The first wheel after a servo's motor runs at up to 3,230 rpm in grease and carries 0.045 N m at stall. With its underside at height 0, a 10-tooth, module 0.3 motor pinion, shifted +0.4, meshes at 9.45 mm centres, the floor lies at -0.3 and a fixed post overhangs the rim at 1.3, so the wheel is slid in sideways through a way 16.8 mm wide; it must turn with a steel pinion whose lower end, from 0 to 1.0, has 12 teeth of module 0.3, shifted +0.4 and cut down to 3.8 mm. The yearly need is 100,000.

Height is what is short here: 1.6 mm between floor and post. The load is small. On 53 teeth, which the centres give, the force is 0.045 / 0.00795 = 5.7 N, and a face of 1 mm brings the root to only about 63 MPa. A flat brass disc is enough. It leaves 0.3 mm above and below, and brass cuts cleanly with the hob.

Shifted in by 0.4 module to match the motor pinion, the wheel is 16.3 mm over the tips, so it goes through the 16.8 mm way with 0.27 mm each side.

A plain press fit in a disc 1 mm thick would rely on friction alone. The hole is broached with 12 teeth instead, 0.02 mm tight on the tips and flanks of the pinion's end. Its teeth stop 0.1 mm short of the pinion's roots, clear of the fillets there.

The part in CadQuery (millimetres):

```python
"""Wheel A."""

import math
import cadquery as cq

STAGE_1 = (0.3, 10, 53)
STAGE_2 = (0.3, 12, 48)  # gear A to gear B
PRESSURE_ANGLE, SHIFT, BACKLASH = 20, 0.4, 0.02  # pinions are shifted out, wheels in
A_FACE = 1
A_STUB_D = 3.8
STUB_PRESS = 0.02
SOCKET_CLEAR = 0.35  # in modules: the teeth of a socket stop short of the stub's hobbed root fillets


def tip_diameter(module, teeth, shift):
    return module * (teeth + 2 + 2 * shift)


def root_diameter(module, teeth, shift):
    return module * (teeth - 2.5 + 2 * shift)


def tooth_outline(module, teeth, shift, tip_d=None, root_d=None, thinner=0):
    """Involute teeth, the first on +X; tip_d tops them, root_d raises their roots, and thinner takes a press fit off their flanks."""
    alpha = math.radians(PRESSURE_ANGLE)
    base = module * teeth * math.cos(alpha) / 2
    tip = (tip_d or tip_diameter(module, teeth, shift)) / 2
    root = (root_d or root_diameter(module, teeth, shift)) / 2
    thickness = module * (math.pi / 2 + 2 * shift * math.tan(alpha)) - BACKLASH - thinner

    def polar(radius, turn):
        return radius * math.cos(turn), radius * math.sin(turn)

    def flank(radius, middle, side):
        roll = math.acos(min(base / radius, 1))
        turn = middle + side * (thickness / (module * teeth) + math.tan(alpha) - alpha - math.tan(roll) + roll)
        return polar(radius, turn)

    pitch = 2 * math.pi / teeth
    half_way = (base + tip) / 2
    outline = cq.Workplane("XY").moveTo(*flank(root, 0, -1))
    for middle in (k * pitch for k in range(teeth)):
        outline = (
            outline.lineTo(*flank(base, middle, -1))
            .threePointArc(flank(half_way, middle, -1), flank(tip, middle, -1))
            .threePointArc(polar(tip, middle), flank(tip, middle, 1))
            .threePointArc(flank(half_way, middle, 1), flank(base, middle, 1))
            .lineTo(*flank(root, middle, 1))
            .threePointArc(polar(root, middle + pitch / 2), flank(root, middle + pitch, -1))
        )
    return outline.close()


def socket_bore(stage):
    return root_diameter(stage[0], stage[1], SHIFT) + 2 * SOCKET_CLEAR * stage[0]


def socket_outline(stage, stub_d, flank_press=STUB_PRESS):
    """The toothed hole in a wheel that the stub of its pinion is pressed into."""
    return tooth_outline(stage[0], stage[1], SHIFT, stub_d - STUB_PRESS, socket_bore(stage), flank_press)


def make_wheel_a():
    wheel = tooth_outline(STAGE_1[0], STAGE_1[2], -SHIFT).extrude(A_FACE)
    return wheel.cut(socket_outline(STAGE_2, A_STUB_D).extrude(A_FACE))


result = make_wheel_a()
```
